This part joins two planetary stages: it carries the first stage's three planets and drives the second stage. Stations are along the axle from the wheel's middle.

- First planets turn on 8 mm pins on a 45 mm circle, and start just beyond station 45. A 61 mm cheek holds the pins' far ends, and its three legs stand on your part's face at station 45, between the planets.
- Second planets: three, 42 teeth, module 1.25, 20°, 37.5 mm from the axis, between stations -9 and 9.
- One ball bearing, 30 x 47 x 9, at 23 to 32, already in the housing when your part is pushed through from the first-stage side. Its inner ring turns with your part.
- A 12 mm shaft runs through the middle at five times your speed.
- The housing opens to 66 mm from station 36.

Peak torque is 40 N m, both ways, at up to 600 rpm in grease. Our hob is 46 mm in diameter. 600 a year.

The pins' disc and the second sun share one torque, so they are one piece of 16MnCr5: turned, hobbed, case-hardened and ground.

The second sun needs 2 x 37.5 / 1.25 - 42 = 18 teeth. Its 25 mm tips pass through the 30 mm bearing. The teeth run from station -9 to 5, and a 19 mm neck follows to 19.5. At the height of the shoulder there, a 46 mm hob reaches about 14 mm past the teeth, so it just clears it. Round the 13 mm bore, which clears the fast shaft by 0.5, the neck sees 40,000 / 1,050 = 38 MPa.

The journal is 0.012 over 30 mm, since the ring turns with it. A circlip groove on one side and a 33 mm step on the other hold the bearing.

The disc is 61 mm across and 8.5 thick. Its three pin holes are 0.03 under 8 mm and are ground after hardening to within 0.01 of position, so that the pins stand square and the planets share the load.

The model, in FreeCAD:

```python
"""Carrier. The first planets' carrier, in one piece with the hollow second sun."""

import math
import FreeCAD as App
import Part
from FreeCAD import Vector


class Gear:
    def __init__(self, module, teeth):
        self.module = module
        self.teeth = teeth

    @property
    def pitch(self):
        return self.module * self.teeth

    @property
    def tip(self):
        return self.pitch + 2 * self.module

    @property
    def backlash(self):
        """What each gear's teeth are thinned by: room for the centres' errors and for the quench."""
        return max(0.04 * self.module, 0.06)


def polar(r, angle):
    return r * math.cos(math.radians(angle)), r * math.sin(math.radians(angle))


def circle_of(d, count):
    return [polar(d / 2, 360 * k / count) for k in range(count)]


TIGHT = 0.012  # a bearing's journal, over size (k6)
PRESS = 0.03
CLIP_30 = (30, 28.6, 1.5)  # DIN 471: shaft, groove, thickness
B6906 = (30, 47, 9)
HK0808 = (8, 12, 8)
SUN_1 = Gear(1, 18)
PLANET_1 = Gear(1, 27)
SUN_2 = Gear(1.25, 18)
ORBIT_1 = (SUN_1.pitch + PLANET_1.pitch) / 2
TEETH_HALF = 9
HUB_NOSE = 45
CARRIER_BEARING, CARRIER_BACK, CARRIER_STEP = 23, 36.5, 33
CARRIER_SHOULDER = CARRIER_BEARING + B6906[2]
CARRIER_D = 61
CARRIER_BORE = 13
CARRIER_NECK = 19
CARRIER_JOURNAL = 19.5
SUN_2_END = 5  # the neck beyond the teeth lets a hob of 46 run out short of the circlip's shoulder
CARRIER_OUTSIDE = [(SUN_2.tip, -TEETH_HALF, 0.5), (SUN_2.tip, SUN_2_END, 0.5), (CARRIER_NECK, SUN_2_END), (CARRIER_NECK, CARRIER_JOURNAL),
                   (B6906[0] + TIGHT, CARRIER_JOURNAL, 0.5), (B6906[0] + TIGHT, CARRIER_SHOULDER), (CARRIER_STEP, CARRIER_SHOULDER), (CARRIER_STEP, CARRIER_BACK),
                   (CARRIER_D, CARRIER_BACK, 0.5), (CARRIER_D, HUB_NOSE, 0.5)]
CARRIER_INSIDE = [(CARRIER_BORE, -TEETH_HALF), (CARRIER_BORE, HUB_NOSE, 0.5)]
CARRIER_GROOVE = (CLIP_30[0], CLIP_30[1], CARRIER_BEARING - CLIP_30[2] - 0.1, CLIP_30[2] + 0.1)
PINS_1 = circle_of(2 * ORBIT_1, 3)


def chamfered(corners):
    """The points in XZ of a closed half section whose corners are (diameter, z[, chamfer])."""
    points, out = [Vector(c[0] / 2, 0, c[1]) for c in corners], []
    for k, (corner, p) in enumerate(zip(corners, points)):
        if len(corner) > 2:
            for q in (points[k - 1], points[(k + 1) % len(points)]):
                out.append(p + (q - p).normalize() * corner[2])
        else:
            out.append(p)
    return out


def turned(outside, inside):
    points = chamfered(outside + inside[::-1])
    section = Part.Face(Part.makePolygon(points + points[:1]))
    return section.revolve(Vector(0, 0, 0), Vector(0, 0, 1), 360)


def groove_ring(face, floor, low, width):
    """A turned groove in a round face of diameter `face`, down to `floor`, from z = low on."""
    base = Vector(0, 0, low)
    return Part.makeCylinder((face + 0.2) / 2, width, base).cut(Part.makeCylinder(floor / 2, width, base))


def tooth_arcs(gear):
    """Three-point arcs round an involute gear of 20 degrees, with a tooth on +x."""
    m, r, alpha = gear.module, gear.pitch / 2, math.radians(20)
    base, step = r * math.cos(alpha), 360 / gear.teeth
    thick = math.pi * m / 2 - gear.backlash

    def involute(a):
        return math.tan(a) - a

    def half(at):
        return math.degrees(thick / (2 * r) + involute(alpha) - involute(math.acos(min(base / at, 1))))

    low, top, root = r - 0.95 * m, r + 1.1 * m, r - 1.25 * m
    flank = [(at, half(at)) for at in (low, (low + top) / 2, top)]
    tooth = [[(at, -a) for at, a in flank],
             [(top, -half(top)), (top, 0), (top, half(top))],
             flank[::-1],
             [flank[0], (root, step / 2), (low, step - half(low))]]
    return [[polar(at, k * step + a) for at, a in arc] for k in range(gear.teeth) for arc in tooth]


def tooth_gaps(gear, low, top):
    outline = Part.Wire([Part.Arc(*[Vector(x, y, low) for x, y in arc]).toShape() for arc in tooth_arcs(gear)])
    teeth = Part.Face(outline).extrude(Vector(0, 0, top - low))
    return Part.makeCylinder(gear.tip / 2 + gear.module, top - low, Vector(0, 0, low)).cut(teeth)


carrier = turned(CARRIER_OUTSIDE, CARRIER_INSIDE)
# half a tooth round, so that the seam of the turned faces falls in a gap
carrier.rotate(Vector(0, 0, 0), Vector(0, 0, 1), 180 / SUN_2.teeth)
carrier = carrier.cut(groove_ring(*CARRIER_GROOVE))
for x, y in PINS_1:
    carrier = carrier.cut(Part.makeCylinder((HK0808[0] - PRESS) / 2, HUB_NOSE - CARRIER_BACK, Vector(x, y, CARRIER_BACK)))
carrier = carrier.cut(tooth_gaps(SUN_2, -TEETH_HALF, SUN_2_END))

result = carrier
Part.show(result)
```
